Two of these, one inside each end of a suitcase, stop the lid as it opens and fold away when it shuts. Sizes are in mm, from the hinge axis, which lies at rim height.

- Rivets with 5 mm shanks and caps 13 across: 160 in front of the axis, one 40 below it in the body, the other 28 above it in the shut lid.
- The lid must stop between 90 and 100 degrees. The hinges' own stops meet at 110 and mustn't be reached.
- Load: 100 N at the lid's edge, 317 from the axis, shared by both.
- A lip stands 5 off the body's end lining, from 16 below the rim to 6.5 above it.
- Shut, its folded part must lie in the lid, above the contents: up to 45 above the rim and 200 from the end.
- It is handled, and seen whenever the case is open.
- 40,000 a year.

A strap can be limp when the lid is shut and taut when it is open, with no joints to rattle or pinch. I use strap leather, 20 x 2 mm.

With the lid at 93 degrees the rivets are 279 mm apart, so I leave about 280 mm of strap between them. The strap then pulls 85.6 mm from the axis: 100 x 317 / 2 / 85.6 = 185 N. At a 5.3 mm rivet hole 14.7 x 2 mm of leather is left, which sees 6.3 MPa. The 20 mm width also carries the 13 mm caps, and 13 mm of tail beyond each hole's centre guards against tearing out.

Shut, the rivets are only 68 mm apart. The strap is therefore creased over a form: it steps over the lip, then makes a flat loop about 110 mm long, between 9 and 19 mm above the rim.

A steel-rule die cuts the outline, with 5 mm corner radii, and punches both holes.

The model, in FreeCAD:

```python
"""Lid stay, folded as in the shut case.

z = 0 is the rim, at the hinge axis's height; y = 0 is the middle of the strap's width, 160 in front of that axis.
x runs into the case from the middle of the strap's thickness at the rivets.
"""

import math
import FreeCAD as App
import Part
from FreeCAD import Vector

DEPTH = 315
BINDING_T = 1.5
COVER_T = 0.5
LIP_T = 4
LIP_UP = 6
LIP_DOWN = 16
PIN_OUT = 4
STAY_W, STAY_T, STAY_TAIL, BODY_STAY_Z, LID_STAY_Z, LID_OPEN = 20, 2, 13, 40, 28, 93
POST_HOLE = 5.3
WALL_Y = DEPTH / 2 - BINDING_T
OPEN_COS, OPEN_SIN = math.cos(math.radians(LID_OPEN)), math.sin(math.radians(LID_OPEN))
STAY_L = math.dist(
    (WALL_Y + PIN_OUT, -BODY_STAY_Z),
    ((WALL_Y + PIN_OUT) * OPEN_COS - LID_STAY_Z * OPEN_SIN, (WALL_Y + PIN_OUT) * OPEN_SIN + LID_STAY_Z * OPEN_COS),
)
STAY_OFF, LOOP_Z = LIP_T + 2 * COVER_T, (LIP_UP + 2 * STAY_T, LID_STAY_Z - STAY_W / 2)
LOOP_L = (STAY_L - BODY_STAY_Z - LID_STAY_Z + STAY_OFF) / 2 + (4 - math.pi) * 1.5 * STAY_T  # the fold that takes up a stay's slack
STAY_LINE = [(0, -BODY_STAY_Z - STAY_TAIL), (0, STAY_W / 2 - BODY_STAY_Z), (STAY_OFF, -LIP_DOWN - STAY_T), (STAY_OFF, LOOP_Z[0]),
             (LOOP_L, LOOP_Z[0]), (LOOP_L, LOOP_Z[1]), (0, LOOP_Z[1]), (0, LID_STAY_Z + STAY_TAIL)]


def folded(line, thickness, radius):
    """The section of a sheet with that middle line and inside radius."""
    points = [Vector(x, 0, z) for x, z in line]
    runs = [(b - a).normalize() for a, b in zip(points, points[1:])]
    half = thickness / 2
    bend = radius + half

    # the ends of the straight runs and the middles of the bends, each with its direction
    stops = [(points[0], runs[0])]
    for corner, before, after in zip(points[1:-1], runs, runs[1:]):
        angle = before.getAngle(after)
        setback = bend * math.tan(angle / 2)
        inward = (after - before).normalize()
        middle = corner + inward * (bend / math.cos(angle / 2) - bend)
        stops += [
            (corner - before * setback, before),
            (middle, (before + after).normalize()),
            (corner + after * setback, after),
        ]
    stops.append((points[-1], runs[-1]))

    left = [p + Vector(-d.z, 0, d.x) * half for p, d in stops]
    right = [p - Vector(-d.z, 0, d.x) * half for p, d in reversed(stops)]

    edges = []
    for side, other in ((left, right), (right, left)):
        edges.append(Part.LineSegment(side[0], side[1]).toShape())
        for start, middle, end, stop in zip(side[1::3], side[2::3], side[3::3], side[4::3]):
            edges.append(Part.Arc(start, middle, end).toShape())
            edges.append(Part.LineSegment(end, stop).toShape())
        edges.append(Part.LineSegment(side[-1], other[0]).toShape())
    return Part.Face(Part.Wire(edges))


post_holes = [
    Part.makeCylinder(POST_HOLE / 2, 2 * STAY_T, Vector(-STAY_T, 0, z), Vector(1, 0, 0))
    for z in (-BODY_STAY_Z, LID_STAY_Z)
]

section = folded(STAY_LINE, STAY_T, STAY_T)
stay = section.translated(Vector(0, -STAY_W / 2, 0)).extrude(Vector(0, STAY_W, 0))

# the four corners of the strap's ends
bottom, top = STAY_LINE[0][1], STAY_LINE[-1][1]
corners = [
    e for e in stay.Edges
    if abs(abs(e.CenterOfMass.y) - STAY_W / 2) < 1e-4
    and not bottom + 1e-4 < e.CenterOfMass.z < top - 1e-4
]
stay = stay.makeFillet(STAY_W / 4, corners).cut(post_holes)

result = stay
Part.show(result)
```
